A fixed housing around the handle hub of a hand valve: it locks the handle at 0, 45 and 90° and stops it at both ends. Heights are from the valve body's top flat; radii are from the stem axis.
- Body: 20 mm thick under the flat; nuts on one face and bolt heads on the other begin at least 6.8 mm below. The sleeve must not turn on it. At 0° the handle points across the pipe line, parallel to these faces; it swings to 90° anticlockwise, seen from above.
- Stem: 10.92 mm, up the middle.
- Hub: 24.9 mm diameter, from 2.8 to 34.5 mm high, turning inside.
- Handle rod: 9.95 mm, axis at 25 mm, leaving on one side. Opposite is its 6.5 mm locking tip, reaching 15.9 mm radius locked and 11.9 mm pulled. Behind the tip, a 10 mm flat collar face must come to rest at 11.46 mm.
- An M5 set screw at 9 mm, on the tip's side, is fitted and tightened at 45°.
- Torque: 13 N m. Dry room air. 1,500 a year.

A locked handle's whole torque passes through the sleeve into the body, so it is 304, turned and bored from bar. The 25 mm bore clears the hub by 0.1 mm and puts the collar's face at exactly 11.46 mm, where its edges rest on the wall between the holes. With a 31 mm outside the wall is 3 mm.

Three 7 mm holes take the 6.5 mm tip, giving ±1° of play at 45°. At 0 and 90° the stop leaves only the 1° toward the middle. A fourth hole of the same drill, under the middle one, admits the set screw and its key.

A cut-out, from 19.7 mm up, lets the rod swing 90°. Its ends lie 5 mm off the axis, so they meet the rod just as the tip faces an outer hole. Their roots have a 5 mm radius.

Below, a 20.2 mm slot leaves two legs that straddle the body. They are 5 mm long and stop short of the nuts. A 2.5 mm floor with a 12 mm hole lets the stem through and keeps the sleeve under the hub.

The part in CadQuery (millimetres):

```python
"""Detent sleeve. Stands on its seating at z = 0, with a leg down each side of the body."""

import cadquery as cq

EDGE, FINE_EDGE = 0.5, 0.3  # chamfers
PLATE = 10
SLEEVE_D, SLEEVE_H, LEG, SLOT_W = 31, 34.5, 5, 2 * PLATE + 0.2
SLEEVE_BORE, FLOOR, FLOOR_HOLE = 25, 2.5, 12
LEG_ROUND = 1
ROD_Z, SCREW_Z, DETENT_D, CUTOUT_Z = 25, 9, 7, 19.7
CUTOUT_ROUND = 5  # at the roots of the stops
SHUT, HALF_OPEN, OPEN = DETENTS = 0, 45, 90  # the rod's angle from across the line
SLEEVE_HOLES = [(angle, ROD_Z) for angle in DETENTS] + [(HALF_OPEN, SCREW_Z)]  # the lower one reaches the set screw
ROD_D = 10
CUTOUT_END = ROD_D / 2  # at either stop the tip is in line with its hole

cut_out = (
    cq.Workplane("XY")
    .box(SLEEVE_D, SLEEVE_D, SLEEVE_H, centered=False)
    .faces("<Z")
    .edges()
    .fillet(CUTOUT_ROUND)
)

slot = (
    cq.Workplane("YZ")
    .moveTo(-SLEEVE_D, -2 * LEG)
    .lineTo(-SLEEVE_D, -LEG)
    .lineTo(-SLOT_W / 2 - LEG_ROUND, -LEG)
    .tangentArcPoint((LEG_ROUND, LEG_ROUND))
    .lineTo(-SLOT_W / 2, 0)
    .lineTo(SLOT_W / 2, 0)
    .lineTo(SLOT_W / 2, -LEG + LEG_ROUND)
    .tangentArcPoint((LEG_ROUND, -LEG_ROUND))
    .lineTo(SLEEVE_D, -LEG)
    .lineTo(SLEEVE_D, -2 * LEG)
    .close()
    .extrude(SLEEVE_D, both=True)
)

sleeve = (
    cq.Workplane("XY")
    .workplane(offset=-LEG)
    .circle(SLEEVE_D / 2)
    .extrude(LEG + SLEEVE_H)
    .edges("%CIRCLE")
    .chamfer(EDGE)
    .faces(">Z")
    .workplane()
    .cskHole(SLEEVE_BORE, SLEEVE_BORE + 2 * FINE_EDGE, 90, depth=SLEEVE_H - FLOOR)
    .faces(">Z")
    .workplane()
    .hole(FLOOR_HOLE)
    .cut(slot)
    # the cut-out's ends stop the rod at shut and open
    .cut(cut_out.translate((-CUTOUT_END, -CUTOUT_END, CUTOUT_Z)))
)
for angle, z in SLEEVE_HOLES:
    detent = (
        cq.Workplane("YZ")
        .circle(DETENT_D / 2)
        .extrude(-SLEEVE_D)
        .rotate((0, 0, 0), (0, 0, 1), angle)
        .translate((0, 0, z))
    )
    sleeve = sleeve.cut(detent)

result = sleeve
```
